This pin carries a patient's leg brace on a robot's tool head. Staff press it in and release it many times a day. Depths run from the head's face into the head; heights run the other way, into the brace.

- Head: 20 mm bore, 27 mm deep. A sprung catch, 5 mm thick, lies at depth 6 to 11. At rest its edge is 6.9 mm from the axis. The pin must push it aside on entry, and it opens clear of the bore.
- Brace: a disc fills heights 0.1 to 8, and its 16 mm bore, with a 0.7 mm chamfer at the mouth facing the head, continues 9 mm into the block behind it. One M8 screw from the far side reaches 11 mm into the pin and draws disc and block together.
- Load: 30 N m bending at the catch, 300 N pull.
- Must not wear or rust; wiped with disinfectant.
- Quantity: 40 a year.

Daily latching wears the groove's edge, and the wipes rule out plain steel. Stainless 420 can be hardened, here to 50 HRC, and then ground.

The pin is turned in one piece, 41 mm long. The part in the head is 19.85 mm across, 0.15 mm under the bore, so it slides in easily. Its tip is a cone from 8 mm up to full diameter, which finds the bore and pushes the catch aside.

The groove is 13 mm in diameter, so the catch's edge drops in with 0.4 mm to spare, and 5.6 mm wide for a 5 mm catch. It is the weakest section: 30,000 / 216 = 139 MPa, low for this steel. But steel this hard can crack from a sharp corner, in hardening or under repeated bending. So the groove's two bottom corners have a 0.3 mm radius, which still clears the catch's edge by 0.1 mm, more than the 0.075 mm that the pin can shift in its bore.

Behind the head's face the pin steps down to a 16 mm shank. The step bears on the disc, and the M8 screw in the shank's end clamps disc and block against it. A 0.6 mm fillet eases that corner.

CAD program (build123d, mm):

```python
"""Coupling pin. The head's face lies at z = 78, and z rises from the head into the brace."""

import functools
from build123d import *

PITCH = {3: 0.5, 4: 0.7, 5: 0.8, 6: 1, 8: 1.25, 10: 1.5, 12: 1.75}  # ISO metric coarse
SLIP = 0.04
LEAD = 0.5  # lead-in chamfers
DOWN = (Align.CENTER, Align.CENTER, Align.MAX)


def half_section(points):
    """A turned outline of (diameter, z) corners; a third number chamfers that corner."""
    corners = [Vector(p[0] / 2, p[1]) for p in points]
    outline = []
    for k, (point, here) in enumerate(zip(points, corners)):
        beside = (corners[k - 1], corners[(k + 1) % len(corners)])
        outline += [here + (other - here).normalized() * point[2] for other in beside] if len(point) > 2 else [here]
    return Plane.XZ * Face(Wire.make_polygon(outline))


def drill(diameter, depth):
    Cylinder(diameter / 2, depth, align=DOWN, mode=Mode.SUBTRACT)


def tap(thread, depth):
    """A blind thread: the tap drill goes two pitches further."""
    drill(thread, depth)
    drill(round(thread - PITCH[thread], 1), depth + 2 * PITCH[thread])


HEAD_END = 72
HEAD_LENGTH = 78
PIN_D, PIN_GROOVE, PIN_TIP, PIN_SHANK = 20, 13, 53, 16
LATCH_T = 5
LATCH_PLAY = 0.2
PIN_PLAY, PIN_CATCH = 0.15, (HEAD_END - LATCH_T - LATCH_PLAY, HEAD_END + 0.4)
DISC_TOP, PIN_FILLET = HEAD_LENGTH + 0.1, 0.6
GROOVE_FILLET = 0.3  # the catch's edge stands 0.4 off the groove's bottom
BLOCK_TOP = 86


@functools.cache
def make_coupling_pin():
    pin, (catch, neck) = PIN_D - PIN_PLAY, PIN_CATCH
    with BuildPart() as stud:
        revolve(half_section([(0, PIN_TIP), (8, PIN_TIP), (pin, catch - 3), (pin, catch), (PIN_GROOVE, catch), (PIN_GROOVE, neck), (pin, neck), (pin, DISC_TOP), (PIN_SHANK - SLIP, DISC_TOP),
                              (PIN_SHANK - SLIP, BLOCK_TOP + 8, LEAD), (0, BLOCK_TOP + 8)]), Axis.Z)
        fillet(stud.edges().filter_by(GeomType.CIRCLE).filter_by_position(Axis.Z, DISC_TOP, DISC_TOP).sort_by(SortBy.RADIUS)[0], PIN_FILLET)
        fillet(stud.edges().filter_by(GeomType.CIRCLE).filter_by_position(Axis.Z, catch - 1, neck + 1).sort_by(SortBy.RADIUS)[:2], GROOVE_FILLET)  # both bottom corners
        with Locations((0, 0, BLOCK_TOP + 8)):
            tap(8, 14)
    return stud.part


result = make_coupling_pin()
```
